- Joins a clamp's piston rod to its toggle links, and lets a hand lever drive both.
- Datum: cross pin axis; x rearward, y across, z up (mm).
- Cross pin: 10 mm, along y. Links turn beside it from y ±2.8 outward.
- Piston rod: hollow, 14 mm, shoulder at z −51.5, stud M12 × 1 × 10, tightened to 25 N m. An O-ring 10.5 × 1 sits on the stud behind a 1.2 mm land and must stop air from the hollow.
- Lever roller: 8 mm diameter, y −7.7 to −2.7, at z −31.8. It moves between x 5.5 and 22 and pushes up or down with 560 N at x 22, 980 N at x 5.5. Its crank lies beyond y −7.9.
- Signal cam: flat, against y +2.7, two M3 screws at z −15.5 and −23.
- A 6.25 mm stop pin meets the top at z 8.2, with up to 750 N each cycle.
- Greased; 800 a year.

Three jobs sit on one short bar: an eye, a slot for the lever roller and a socket for the rod. I mill it from 42CrMo4 and induction harden the crown, where the stop pin strikes.

The eye is 5.4 mm thick, which leaves 0.1 mm to each link. Below it the bar is 15 mm wide and fills the space up to the lever's crank.

The roller slot is 8.15 mm wide between 4 mm prongs. A 2 mm web behind it joins the prongs into a channel. With 560 N acting 14.5 mm from the bar, that channel bends at only about 30 MPa. The web sees more, because the roller pushes 3.6 mm to one side of its middle: 2000 N mm, spread over the web's 17 mm length, bends its 2 mm at about 180 MPa. Quenched and tempered 42CrMo4 yields above 650 MPa, so it holds.

The socket is tapped M12 × 1. Its mouth is bored to 12.2 mm for the O-ring, with a 15° lead-in so that the ring enters uncut. This leaves the rod's shoulder only 19 mm² to bear on, about 650 MPa at 25 N m. I accept that, because the 14 mm rod has no more room outside the ring.

The model, in CadQuery:

```python
"""Rod head."""

from math import asin, cos, degrees, radians, sin, sqrt, tan
import cadquery as cq

KEY_Z = 49
PATTERN_W = 35
PATTERN_H = 25
SIDE_X = 1
SHAFT_X, SHAFT_Z = -28.5, 100
CRANK = 25
LINK = 24.2
PAST_CENTRE = 0.25
OPENING = 120
PIN = 10
EYE_R = 7.5
PLAY = 0.03
LEAD_IN = 0.4
CRANK_Y = 2.7
POCKET_R = 3.4
ROD_HEAD_TOP = 8.2
SHUT_ANGLE = degrees(asin((-SHAFT_X - sqrt(LINK**2 - PAST_CENTRE**2)) / CRANK))


def crank_pin(opened):
    angle = radians(SHUT_ANGLE + opened)
    return SHAFT_X + CRANK * sin(angle), SHAFT_Z + CRANK * cos(angle)


def cross_pin_z(opened):
    x, z = crank_pin(opened)
    return z - sqrt(LINK**2 - x**2)


CRANK_PIN_X, CRANK_PIN_Z = crank_pin(0)
PIN_Z = CRANK_PIN_Z + PAST_CENTRE
STROKE = PIN_Z - cross_pin_z(OPENING)
ROD_STUD_D = 12
ROD_STUD_L = 10
STUD_LAND = 1.2
STUD_GROOVE_W = 1.5
STUD_SEAT_D = 12.2
STUD_LEAD_L, STUD_LEAD_ANGLE = 1.1, 15  # lead-in to ISO 3601-2; tumbling rounds its edges
ROD_HEAD_W, ROD_HEAD_L, ROD_HEAD_BOSS = 15, 51.5, 15
YOKE_X, YOKE_PRONG, YOKE_BACK, YOKE_FLOOR, YOKE_PLAY = 24.5, 4, -0.5, -2.5, 0.15
CAM_SCREWS = (-15.5, -23)
LEVER_X, LEVER_Z = SIDE_X - PATTERN_W / 2, KEY_Z + PATTERN_H / 2
LEVER_CRANK = 38.5
DRIVER_D = 8
LEVER_HALF = degrees(asin(STROKE / 2 / LEVER_CRANK))
DRIVER_X, DRIVER_Z = LEVER_X + LEVER_CRANK * cos(radians(LEVER_HALF)), LEVER_Z + STROKE / 2


def tapped(d, pitch, depth, thread):
    """The half profile (radius, depth) of a tapped hole with a 140 degree drill point."""
    r, drill = d / 2, (d - pitch) / 2
    return [(0, 0), (r, 0), (r, thread), (drill, thread), (drill, depth), (0, depth + drill / tan(radians(70)))]


def side(y):
    """A side view (x, z) whose extrusions run from y towards -y."""
    return cq.Workplane("XZ", origin=(0, y, 0))


EYE = PIN + PLAY
YOKE_Z = DRIVER_Z - PIN_Z
STUD_SEAT_L, STUD_MOUTH = STUD_LAND + STUD_GROOVE_W, STUD_SEAT_D + 2 * STUD_LEAD_L * tan(radians(STUD_LEAD_ANGLE))


def rod_head_body():
    """From the cross pin: an eye between the links, a forked yoke for the lever's driver, a boss for the rod."""
    w, slot = ROD_HEAD_W / 2, (DRIVER_D + YOKE_PLAY) / 2
    prong, boss = slot + YOKE_PRONG, ROD_HEAD_BOSS - ROD_HEAD_L
    eye_top, eye_bottom = ROD_HEAD_TOP - w, -EYE_R - 4
    eye = (
        side(CRANK_Y)
        .center(0, (eye_top + eye_bottom) / 2)
        .slot2D(eye_top - eye_bottom + 2 * w, 2 * w, 90)
        .extrude(2 * CRANK_Y)
    )
    stem = side(CRANK_Y).moveTo(-w, -ROD_HEAD_L).lineTo(w, -ROD_HEAD_L).lineTo(w, eye_bottom).lineTo(-w, eye_bottom).close().extrude(CRANK_Y + w)
    rod_boss = side(w).moveTo(-w, -ROD_HEAD_L).lineTo(w, -ROD_HEAD_L).lineTo(w, boss).lineTo(-w, boss).close().extrude(w - CRANK_Y)
    yoke = (
        side(YOKE_BACK)
        .polyline([
            (0, YOKE_Z - prong - 5), (w, YOKE_Z - prong - 5), (w, YOKE_Z - prong), (YOKE_X, YOKE_Z - prong),
            (YOKE_X, YOKE_Z + prong), (w, YOKE_Z + prong), (w, YOKE_Z + prong + 5), (0, YOKE_Z + prong + 5),
        ])
        .close()
        .extrude(YOKE_BACK + w)
        .edges("|Y and >X").fillet(1)
        .edges(cq.selectors.BoxSelector((w - 1, -w - 1, YOKE_Z - prong - 1), (w + 1, 0, YOKE_Z + prong + 1)))
        .fillet(POCKET_R)
    )
    first, last = DRIVER_X - 0.3, YOKE_X + slot
    fork = (
        side(YOKE_FLOOR)
        .center((first + last) / 2, YOKE_Z)
        .slot2D(last - first + 2 * slot, 2 * slot)
        .extrude(YOKE_FLOOR + w)
    )
    return eye.union(stem).union(rod_boss).union(yoke).cut(fork)


eye_bore = (
    cq.Workplane("XY")
    .polyline([
        (0, -CRANK_Y), (EYE / 2 + LEAD_IN, -CRANK_Y), (EYE / 2, -CRANK_Y + LEAD_IN),
        (EYE / 2, CRANK_Y - LEAD_IN), (EYE / 2 + LEAD_IN, CRANK_Y), (0, CRANK_Y),
    ])
    .close()
    .revolve(360, (0, 0), (0, 1))
)
rod_bore = (
    cq.Workplane("XZ", origin=(0, 0, -ROD_HEAD_L))
    .polyline(tapped(ROD_STUD_D, 1, ROD_STUD_L + 3.1, ROD_STUD_L + 1.5))
    .close()
    .revolve(360, (0, 0), (0, 1))
)
stud_seat = (
    cq.Workplane("XZ", origin=(0, 0, -ROD_HEAD_L))
    .polyline([(0, 0), (STUD_MOUTH / 2, 0), (STUD_SEAT_D / 2, STUD_LEAD_L), (STUD_SEAT_D / 2, STUD_SEAT_L), (0, STUD_SEAT_L)])
    .close()
    .revolve(360, (0, 0), (0, 1))
)
cam_screw = (
    cq.Workplane("XY")
    .polyline([(r, CRANK_Y - depth) for r, depth in tapped(3, 0.5, 8, 6.5)])
    .close()
    .revolve(360, (0, 0), (0, 1))
)

head = rod_head_body().cut(eye_bore).cut(rod_bore)
for z in CAM_SCREWS:
    head = head.cut(cam_screw.translate((0, 0, z)))
head = head.cut(stud_seat)

result = head
```
